- Needed: 30 a year.
- Job: closes the one unused place in a row of front modules, so that no hand reaches the wiring behind.
- Place: 68.94 mm wide and 301 mm high, at the right end of the row. Like plates, 2.5 mm thick, stand on its left and above it; the frame's leg stands 1.2 mm beyond its right edge, and below it is an open bay. A visible seam of 0.8 mm is wanted between plates.
- Behind it: two steel bars with their faces in one plane. Each has an M4 thread on the place's centre line, 143 mm above and below its middle. The flange of a steel angle lies in the same plane, behind the right-hand 19 mm of the place over its full height.
- Load: a 50 N push with a hand at mid-height.
- The plate must be earthed through its fixings and match painted neighbours.

A flat plate does this job. Taking one 0.8 mm seam off each direction gives 68.1 x 300.2 mm, with 1 mm corner radii.

Two 4.5 mm holes, 286 mm apart, meet the M4 threads. Their 0.25 mm of play on each side lets the fitter even out the seams.

The neighbours set the thickness: at 2.5 mm the faces lie flush, and at 1.5 mm this one would stand 1 mm behind the others. The push is easily borne. On the bars alone, over 286 mm, 50 N would bend a 2.5 mm plate by about 4 mm at 50 MPa, and 5052-H32 springs back from that. The angle behind the right edge takes most of the push, so in its place the plate gives much less.

The plate is laser-cut, since a simple outline in small numbers doesn't justify a die. It is powder-coated, but the screw seats are masked, because paint there would break the earth path.

The part in FreeCAD (millimetres):

```python
"""Blank module plate."""

import FreeCAD as App
import Part
from FreeCAD import Vector

SIDES = (-1, 1)
CLEAR = {3: 3.4, 4: 4.5, 5: 5.5, 6: 6.6, 8: 9}
PANEL_W = 482.6
PANEL_T = 2.5
SEAM = 0.8
ROW_H = 301
SLOT = PANEL_W / 7  # a module is one or two slots wide
PANEL_SCREW_IN = 7.5

w, h = SLOT - SEAM, ROW_H - SEAM
plate = Part.makeBox(w, h, PANEL_T, Vector(-w / 2, -h / 2, 0))
corners = [e for e in plate.Edges if abs(e.Length - PANEL_T) < 1e-6]
plate = plate.makeFillet(1, corners)

for s in SIDES:
    at = Vector(0, s * (ROW_H / 2 - PANEL_SCREW_IN), 0)
    plate = plate.cut(Part.makeCylinder(CLEAR[4] / 2, PANEL_T, at))

result = plate
Part.show(result)
```
